- Job: back the spring pack of a slip clutch on a motor shaft, and pass its thrust to the ball bearing in front.
- Datum: the rear face of the bearing's inner ring, z = 0.
- Shaft: 29.96 mm across.
- Bearing: the inner ring's face reaches from 30 to 33.6 mm across. Everything outside that stands still.
- A fixed wall with a 39 mm hole surrounds the place from z = 0 to 1.5 mm.
- The first shim, 30 x 42 mm, must lie at z = 3 mm. A wave spring, 31 to 38 mm across, presses on the shims with about 113 N.
- Turns with the shaft at up to 3,030 rpm, dry.
- Needed: 4,500 a year.

The collar has to be narrow at one end and wide at the other. Only the bearing's inner ring may be touched, so a neck 33.5 mm across and 1 mm high stands on it. The spring's mean diameter is 34.5 mm, outside that neck, so a plain bush would leave the shims unsupported under the load. A brim 37 mm across and 2 mm thick backs them, and clears the 39 mm hole by 1 mm all round.

Stress does not decide the material: 113 N on the neck's 173 mm² is 0.7 MPa. Aluminium 6061-T6 is enough and turns quickly from bar.

The 30.04 mm bore slides over the shaft by hand. The spring keeps the collar in place, so it needs no fastening.

The model, in OpenSCAD:

```openscad
// Large brake collar. The rear face of the bearing's inner ring, the brief's z = 0, lies at z = 19 here.

$fn = 96;

SLIP = 0.02;  // added to the bore's radius, so that it slides over the shaft
STAR_ABOVE = 5.7;
FRICTION_WASHER = 0.5;
LINING = 0.5;
CLUTCH_SPRING = 2.2;
CLUTCH_SHIM = 1;
COLLAR_NECK = 1;

deck_thick = 8.5;
bearing = [15, 21, 7];
collar_r = 16.75;
friction_r = 19;

// heights along the joint's axis
ceiling = 12;
deck = ceiling + deck_thick;
star = deck + STAR_ABOVE;
brake = star - LINING - FRICTION_WASHER;
shim = brake - CLUTCH_SPRING - CLUTCH_SHIM;

bore = bearing[0] + SLIP;
low = ceiling + bearing[2];
brim = friction_r - 0.5;
bore_chamfer = 0.3;
rim_chamfer = 0.2;

// Stands on the rear bearing's inner ring, and backs the clutch's shims and spring.
module brake_collar_profile() {
    polygon([
        [bore, low + bore_chamfer],
        [bore + bore_chamfer, low],
        [collar_r - rim_chamfer, low],
        [collar_r, low + rim_chamfer],
        [collar_r, low + COLLAR_NECK],
        [brim - rim_chamfer, low + COLLAR_NECK],
        [brim, low + COLLAR_NECK + rim_chamfer],
        [brim, shim - rim_chamfer],
        [brim - rim_chamfer, shim],
        [bore + bore_chamfer, shim],
        [bore, shim - bore_chamfer]
    ]);
}

rotate_extrude() brake_collar_profile();
```
